In a robot's sweeping head a toothed belt drives the brush roller, and this part holds the motor and closes the open side of the belt's case. From the roller's axis, with y rearward and z up, the motor's axis lies 79.7 mm away, 21 degrees above level to the rear, and must move 3 mm nearer and 1 mm farther to set the belt; the motor, 50 mm across and 0.28 kg, has a 14 mm pilot and three M3 threads on a 25 mm circle, two posts offer M4 studs at (−31, 24) and (62, −21), a 20 mm pulley hub turns on the roller's axis, and the case's rim runs 26 mm round that axis and 19.5 mm round the motor's, with M3 screws 29 and 46 mm along the belt line. The belt pulls with 70 N at most, the floor comes as near as 30 mm below the roller's axis once the brushes are worn, and 1,500 are made a year.

Everything mounts in one plane, so the part is a flat plate with no bends: 3 mm S235, laser-cut, tumbled and powder coated. That thickness also gives the M4 studs and M3 case screws their threads, without nuts on the motor's side.

The belt is set by sliding the motor. The pilot's hole and the three screw holes are therefore slots, each 4 mm longer than wide and parallel to the belt line. They are shifted 1 mm toward the roller, which gives the 3 mm inward and 1 mm outward. At this length the screw slot nearest the roller reaches 0.4 mm into the pilot's, which by itself would leave a neck 2 mm wide between two sharp tips. This slot therefore runs on into the pilot's at its full width of 3.4 mm; the screw's head still bears on both sides.

A 22 mm hole lets the pulley's hub through with 1 mm all round. The outline follows the belt's case and reaches out to the two posts, which lie on opposite sides of the belt line. Its lowest edge is 27 mm below the roller's axis, so at least 3 mm remain above the floor.

The part in build123d (millimetres):

```python
"""Motor bracket. A flat plate that carries the motor and closes the belt's case from inside.

It is drawn in the robot's coordinates, with x to the robot's left: the roller's axis runs along x at y = -218, z = 56.
"""

from math import cos, radians, sin, tan
from build123d import *

X, Y, Z = Vector(1, 0, 0), Vector(0, 1, 0), Vector(0, 0, 1)
AXES = {"X": X, "Y": Y, "Z": Z}
CLEAR = {3: 3.4, 4: 4.5, 5: 5.5, 6: 6.6}  # clearance holes of metric screws


def rod(d, at, along, length):
    return Solid.make_cylinder(d / 2, length, Plane(Vector(at), z_dir=along))


def outline(corners):
    """A closed wire through (u, v) or (u, v, corner radius)."""
    points, turns = [Vector(c[0], c[1]) for c in corners], []
    for k, (p, c) in enumerate(zip(points, corners)):
        if len(c) < 3 or not c[2]:
            turns.append((p, None, p))
            continue
        a, b = (points[k - 1] - p).normalized(), (points[(k + 1) % len(points)] - p).normalized()
        half = radians(a.get_angle(b)) / 2
        run = c[2] / tan(half)
        turns.append((p + a * run, p + (a + b).normalized() * (c[2] / sin(half) - c[2]), p + b * run))
    edges = []
    for (start, middle, end), (following, _, _) in zip(turns, turns[1:] + turns[:1]):
        if middle is not None:
            edges.append(Edge.make_three_point_arc(start, middle, end))
        if (following - end).length > 1e-6:
            edges.append(Edge.make_line(end, following))
    return Wire(edges)


def oblong(w, h, r=0, u=0, v=0):
    return [(u + a * w / 2, v + b * h / 2, r) for a, b in ((-1, -1), (1, -1), (1, 1), (-1, 1))]


def sketch(axis, at, shape):
    """An outline across an axis, facing along it. It lies in (y, z) for X, in (x, z) for Y and in (x, y) for Z."""
    plane = {"X": Plane.YZ.offset(at), "Y": Plane.XZ.offset(-at), "Z": Plane.XY.offset(at)}[axis]
    face = Face(plane * (shape if isinstance(shape, Wire) else outline(shape)))
    return face if face.normal_at().dot(AXES[axis]) > 0 else -face


def drill(d, spots, along, depth=None):
    """Holes in the piece that is being built: blind from each spot, or through the wall at it."""
    add([rod(d, at, along, depth) if depth else rod(d, Vector(at) - along * 4.5, along, 9) for at in spots], mode=Mode.SUBTRACT)


def round_about(centre, radius, count, start=0):
    return [(centre[0] + radius * cos(radians(a)), centre[1] + radius * sin(radians(a))) for a in (start + 360 * k / count for k in range(count))]


PLATE = 3
ROLLER_Y = -218
ROLLER_Z = 56
CHEEK_X = 244
BELT_SPAN = 79.7
BELT_TILT = 21
BELT_TAKE_UP = (-3, 1)  # the motor slides this far in its slots
MOTOR_D = 50
MOTOR_PILOT = 14
MOTOR_PCD = 25
STANDOFF_L, STANDOFFS = 22, [(-249, 80), (-156, 35)]  # (y, z); these posts carry the motor bracket on the head's side wall
CASE_X = STANDOFF_L + PLATE - CHEEK_X  # the bracket's outer face, on which the belt's case lies
MOTOR_FACE_X = CASE_X + PLATE
CASE_R = (26, 19.5)
PULLEY_HUB = 20


def on_drive(along, across=0):
    """(y, z) of a point, from the roller's axis along the belt and across it."""
    c, s = cos(radians(BELT_TILT)), sin(radians(BELT_TILT))
    return ROLLER_Y + along * c - across * s, ROLLER_Z + along * s + across * c


def drive_plane(x, along=0):
    """Looks outward from the right end; its own x runs along the belt."""
    return Plane((x, *on_drive(along)), x_dir=(0, cos(radians(BELT_TILT)), sin(radians(BELT_TILT))), z_dir=-X)


MOTOR_SCREWS = round_about((0, 0), MOTOR_PCD / 2, 3, 60)
CASE_SCREWS = (29, 46)  # along the belt, between its strands

(y0, z0), (y1, z1), motor = *STANDOFFS, on_drive(BELT_SPAN)
low, reach = ROLLER_Z - CASE_R[0], MOTOR_D / 2 - 2
edge = [(y0 - 7, z0 + 8, 6), (y0 - 7, z0 - 8, 6), (ROLLER_Y - 26, low, 24), (y1 + 9, z1 - 6, 6), (y1 + 10, 56, 8), (motor[0] + reach, 66, 14), (motor[0] + reach, motor[1] + reach, 18), (-166, motor[1] + reach - 4, 12), (-196, 90, 20)]
take_up = BELT_TAKE_UP[1] - BELT_TAKE_UP[0]
with BuildPart() as part:
    extrude(sketch("X", CASE_X, edge), PLATE)
    for d, (along, across) in ((MOTOR_PILOT + 0.4, (0, 0)), *((CLEAR[3], at) for at in MOTOR_SCREWS)):
        extrude(drive_plane(MOTOR_FACE_X, BELT_SPAN) * Face(outline(oblong(d + take_up, d, d / 2, along + sum(BELT_TAKE_UP) / 2, across))), PLATE, -X, mode=Mode.SUBTRACT)
    # the screw slot nearest the roller runs on into the pilot's at full width, so that no sharp tips are left between them
    extrude(drive_plane(MOTOR_FACE_X, BELT_SPAN) * Face(outline(oblong(MOTOR_PCD / 2, CLEAR[3], 0, -MOTOR_PCD / 4))), PLATE, -X, mode=Mode.SUBTRACT)
    for d, spots in ((PULLEY_HUB + 2, [on_drive(0)]), (4, STANDOFFS), (3, map(on_drive, CASE_SCREWS))):
        drill(d, [(CASE_X, *at) for at in spots], X)

result = part.part
```
